Behind a toy robot's smoked visor, two lamps must read as two separate round eyes, and nothing else inside the head may show. The visor's window is 77.2 mm wide and 44.4 mm high at most, centred on x 0, z 148.4. Its corners lie at x ±25, z 170.6; x ±38.6, z 160 and 138.7; and x ±26, z 126.2. The part sits against four brackets whose rear faces lie at y −19 (the face looks to −y), with holes at x ±18, z 165.5 and 131.3 for 2.6 × 10 mm screws driven from behind into the visor. The screws must keep at least 6 mm of thread beyond the 2 mm brackets. It also carries a circuit board of 46 × 26 mm, centred on x 0, z 148.4, with its front face at y −7 and screw holes 8.5 mm above and below its centre. The lamps, about 5 mm across, stand on the board at x ±17. Loads are the board's few grams; 100,000 a year.

One piece can be screen, reflector and board carrier at once. It is a plate of 77.2 × 46 mm, injection moulded in black ABS so that the lamps' light does not leak through it. A plate of 62 × 42 mm would be too small for the window: 7.6 mm would stay open at each side and 1.2 mm above and below, and the inside of the head would show there. So the plate takes the window's outline, slanted corners included, at the full 77.2 mm of width and with 0.8 mm more above and below. This brings its sides to about 0.3 mm from the head's walls; a plain rectangle of that width would strike them at its lower corners.

The plate is 1.6 mm thick. With the 2 mm bracket, that leaves 6.4 mm of a 10 mm screw for the visor's posts. The same four screws hold visor and mask.

Round each lamp's axis a funnel narrows from 16 mm at the plate to 5.6 mm over a depth of 8 mm. It ends 4 mm short of the board, where the lamp stands, and keeps the light from the other eye. Bare black ABS throws back only about a twentieth of the light, though, and would leave each eye a 5 mm dot in a dark ring. So the funnels are sprayed white inside, through a stencil that keeps the plate's face black. The board's designer is asked for lamps of the diffused kind, to spread the light into a 16 mm eye.

Two 5.5 mm posts reach back to y −7 and take the board's screws in 2.05 mm pilots. Funnels and posts all point to the rear, so the mould opens straight, without slides.

The part in CadQuery (millimetres):

```python
"""Light mask. A black plate behind the visor, with a funnel for each eye."""

from math import radians, tan
import cadquery as cq

FRONT, BACK = -1, 1
THIN_WALL = 1.6
RIB_DRAFT = 0.6
PILOT_D = 2.05
CLEAR_D = 2.9
BOSS_D = 5.5
VISOR_POSTS = [(18, 165.5), (18, 131.3)]
VISOR_SEAT = -21
BRACKET = 2
MASK_OUTLINE = [(26, 125.4), (38.6, 137.9), (38.6, 160.8), (25, 171.4)]  # +x half: the visor's window, and 0.8 more below and above
MASK_Z = 148.4
EYE_X, EYE_D, EYE_DEPTH, LAMP_D = 17, 16, 8, 5.6
EYE_BOARD_Y = -7
EYE_BOARD_SCREW_Z = 8.5


def slope(angle):
    return tan(radians(angle))


def pair(x, other):
    return [(x, other), (-x, other)]


def facing(side, y):
    """A workplane across the robot at y, looking to the front or the back."""
    return cq.Workplane(cq.Plane(origin=(0, y, 0), xDir=(-side, 0, 0), normal=(0, side, 0)))


def cones(places, r1, r2, length):
    """The same cone at each of the places, r1 where it starts and r2 at its end."""
    cone = cq.Solid.makeCone(r1, r2, length)
    return places.eachpoint(lambda loc: cone.moved(loc), useLocalCoordinates=True)


def round_boss(places, d, length, draft=RIB_DRAFT):
    """A boss or a cored hole, d across where it starts; it widens by the draft."""
    return cones(places, d / 2, d / 2 + length * slope(draft), length)


MASK_Y = VISOR_SEAT + BRACKET

mask = (
    facing(BACK, MASK_Y)
    .polyline(MASK_OUTLINE + [(-x, z) for x, z in reversed(MASK_OUTLINE)])
    .close()
    .extrude(THIN_WALL)
    .edges("|Y")
    .fillet(2)
)
posts = (
    facing(BACK, MASK_Y)
    .pushPoints([spot for place in VISOR_POSTS for spot in pair(*place)])
    .circle(CLEAR_D / 2)
    .extrude(THIN_WALL)
)
mask = mask.cut(posts)

# Funnels, sprayed white inside
eyes = facing(BACK, MASK_Y).pushPoints(pair(EYE_X, MASK_Z))
mask = mask.union(cones(eyes, EYE_D / 2 + THIN_WALL, LAMP_D / 2 + THIN_WALL, EYE_DEPTH))
mask = mask.cut(cones(eyes, EYE_D / 2, LAMP_D / 2, EYE_DEPTH))

screws = facing(FRONT, EYE_BOARD_Y).pushPoints(
    [(0, MASK_Z - EYE_BOARD_SCREW_Z), (0, MASK_Z + EYE_BOARD_SCREW_Z)]
)
mask = mask.union(round_boss(screws, BOSS_D, EYE_BOARD_Y - MASK_Y - 1))
mask = mask.cut(round_boss(screws, PILOT_D, EYE_BOARD_Y - MASK_Y - THIN_WALL, -0.5))

result = mask
```
